The removable end cover of a floor vehicle has two thin corner skins. Something must tie them together at the bottom, hold their shape and fix them to the floor plate. The cover pulls off endwise, along +x.

Datum: the middle line, level with the corners' centres.
- Skins: 2 thick, welded on. Inside they run straight at y = ±291 from x = −37 to 0, then round R151 about (0, ±140) to 22° off the x axis. From 27 above the floor plate up, tabs run on straight for 26.
- Floor plate: M5 threads at (−24, ±278) and (113, ±219.2).
- Casters poke through the floor and sweep R69.7 about (38, ±175); these centres wander 4 along x.
- A sensor mount reaches x = 113 between y = ±102. A cable slot begins at x = 158; the bumper's lead rises through it and runs back over this part.
- Loads are knocks and handling only.
- Two per vehicle, 400 a year.

One flat U does all three jobs: its outer edge is the template to which the skins are bent and welded. It is laser-cut from 4 mm S235, stiff enough to lift the cover by and thick enough to weld to 2 mm skins.

The band is 22 wide. That keeps the inner edge about 4.6 outside the casters' sweep in the corners, so it can't be much wider. It still leaves over 6 between each screw hole and the nearest edge.

The cross bar lies from x = 128 to 150, between the sensor mount and the cable slot. The U is open at the back, so the cover draws off endwise without meeting anything that stands between its legs. The bumper's lead, though, stands about 12 ahead of the cross bar: it must be unplugged at the bumper and lifted out of the slot first.

The four holes are 5.5 for M5, which takes up a little welding distortion.

CAD program (build123d, mm):

```python
"""Bottom rib. x = 0 is the vehicle's middle, 297 behind the corners' centres; z = 0 is the top of the floor plate."""

from math import cos, radians, sin, tan
from build123d import *

CLEAR = {3: 3.4, 4: 4.5, 5: 5.5, 6: 6.6, 8: 9}
SKIN = 2  # covers
CORNER, CORNER_R, SEAM = (297, 140), 153, 22  # centre and outside radius of a corner skin, and the angle where its round ends
LAP_L = 26
RIB_T, RIB_FROM, RIB_W = 4, 262, 22
RIB_SCREW_R = 138
RIB_SCREW_ANGLE = 35
RIB_SCREW_X = 273
Z = Vector(0, 0, 1)
CUT = Mode.SUBTRACT


def polar(r, angle, at=(0, 0)):
    return (at[0] + r * cos(radians(angle)), at[1] + r * sin(radians(angle)))


RIB_SCREWS = [(x, s * y) for x, y in (polar(RIB_SCREW_R, RIB_SCREW_ANGLE, CORNER), (RIB_SCREW_X, CORNER[1] + RIB_SCREW_R)) for s in (-1, 1)]


def rounds(d, points, start, end, plane=Plane.XY, mode=Mode.ADD):
    """Round bosses at points of a plane, from start to end along its normal."""
    with BuildSketch(plane.offset(start)) as circles:
        with Locations(*points):
            Circle(d / 2)
    extrude(circles.sketch, amount=end - start, dir=plane.z_dir, mode=mode)


def bores(d, points, start, end, plane=Plane.XY):
    rounds(d, points, start, end, plane, CUT)


def rib_plan(width, start):
    """A U inside both corner skins."""
    with BuildSketch() as plan:
        for inset, mode in ((0, Mode.ADD), (width, CUT)):
            r = CORNER_R - SKIN - inset
            seam = polar(r, SEAM, CORNER)
            chord = polar(LAP_L, SEAM - 90, polar(CORNER_R - SKIN, SEAM, CORNER))[0] - inset
            end = (chord, seam[1] - (chord - seam[0]) / tan(radians(SEAM)))
            with BuildLine():
                Line((start, CORNER[1] + r), (CORNER[0], CORNER[1] + r))
                RadiusArc((CORNER[0], CORNER[1] + r), seam, r)
                Line(seam, end)
                mirror(about=Plane.XZ)
                Line(end, (end[0], -end[1]))
                Line((start, CORNER[1] + r), (start, -CORNER[1] - r))
            make_face(mode=mode)
    return plan.sketch


with BuildPart() as part:
    extrude(rib_plan(RIB_W, RIB_FROM), amount=RIB_T, dir=Z)
    bores(CLEAR[5], RIB_SCREWS, 0, RIB_T)

result = part.part
```
